Five solid-state relays switch an oven's heaters and have to be kept cool. Together they pass 19.5 A and lose about 1.2 V, so 23 W. Their base should stay within 40 K of the air round it.

Each relay is 45 x 60 and has two M4 screws 47.6 apart across the row, through a base 3 thick. The relays need 50 mm each along it. They are fitted from the front before the unit goes in.

The unit mounts on an upright sheet wall. From its middle, the wall has M4 nuts 110 to either side and 42 above and below. The closing panel is 63 from the wall, and the relays take 23 of that. There is room for 120 of height. A small fan moves air along the row, parallel to the wall. 400 a year.

The air moves along the row, so the fins should too, and then every section is the same. That makes it a profile: 6063 aluminium, extruded, sawn to 260, drilled and tapped.

The relays sit on a seat 70 wide and 6 thick, which gives the M4 x 8 screws seven turns. Side walls 25 high carry the seat off the wall and form a duct. Five fins, 2.4 thick at 9 pitch, hang 16 down into it. Fins, inner walls and the seat's underside offer about 0.065 m². At 15 W/m²K, 23 W warm it by 24 K.

The outer fins stand 18 from the middle. The holes for the relay screws, at 23.8, come through between fin and side wall and meet neither.

Feet 14 wide and 3 thick run along both sides, with 4.5 holes over the wall's nuts, so the screws go in beside the relays. With its relays the unit is 48 deep, 15 short of the panel.

CAD program (FreeCAD, mm):

```python
"""Heat sink, drawn lying flat: the wall is z = 0, x runs along the row and y up the wall, both from the unit's middle."""

import FreeCAD as App
import Part
from FreeCAD import Vector

PLATE = 5
CLEAR = {3: 3.4, 3.5: 4, 4: 4.5, 5: 5.5, 6: 6.6, 8: 8.4, 10: 11, 12: 13, 14: 14.5}  # clearance hole for each thread
SINK_L = 260
SINK_W = 70
SINK_H = 25
SINK_SEAT = 6
SINK_FOOT = 3
SINK_SCREWS = [(x, side * (SINK_W / 2 + 7)) for x in (-110, 110) for side in (-1, 1)]
RELAY_XS, RELAY_HOLES = (-100, -50, 0, 50, 100), 47.6
RELAY_SCREWS = [(x, side * RELAY_HOLES / 2) for x in RELAY_XS for side in (-1, 1)]


def bar(y, z, width, height):
    """A bar as long as the sink, from its low corner in y and z."""
    return Part.makeBox(SINK_L, width, height, Vector(-SINK_L / 2, y, z))


def fin(y):
    """A fin with a round lower edge, its top inside the seat."""
    x, r = -SINK_L / 2, 1.2
    low, high = 3, SINK_H - 1
    left, right = Vector(x, y - r, low + r), Vector(x, y + r, low + r)
    arc = Part.Arc(left, Vector(x, y, low), right).toShape()
    sides = Part.makePolygon([right, Vector(x, y + r, high), Vector(x, y - r, high), left])
    return Part.Face(Part.Wire([arc] + sides.Edges)).extrude(Vector(SINK_L, 0, 0))


def pierce(shape, z, points, d, depth=PLATE):
    holes = [Part.makeCylinder(d / 2, 2 * depth, Vector(x, y, z - depth)) for x, y in points]
    return shape.cut(holes)


seat = bar(-SINK_W / 2, SINK_H - SINK_SEAT, SINK_W, SINK_SEAT)  # the relays' seat
walls = [bar(y, 0, 3, SINK_H) for y in (-SINK_W / 2, SINK_W / 2 - 3)]
feet = [bar(y, 0, 14, SINK_FOOT) for y in (-SINK_W / 2 - 14, SINK_W / 2)]
fins = [fin(9 * i) for i in range(-2, 3)]

sink = seat.multiFuse(walls + feet + fins).removeSplitter()
sink = pierce(sink, 0, SINK_SCREWS, CLEAR[4])
sink = pierce(sink, SINK_H, RELAY_SCREWS, 4, SINK_SEAT)  # tapped M4

result = sink
Part.show(result)
```
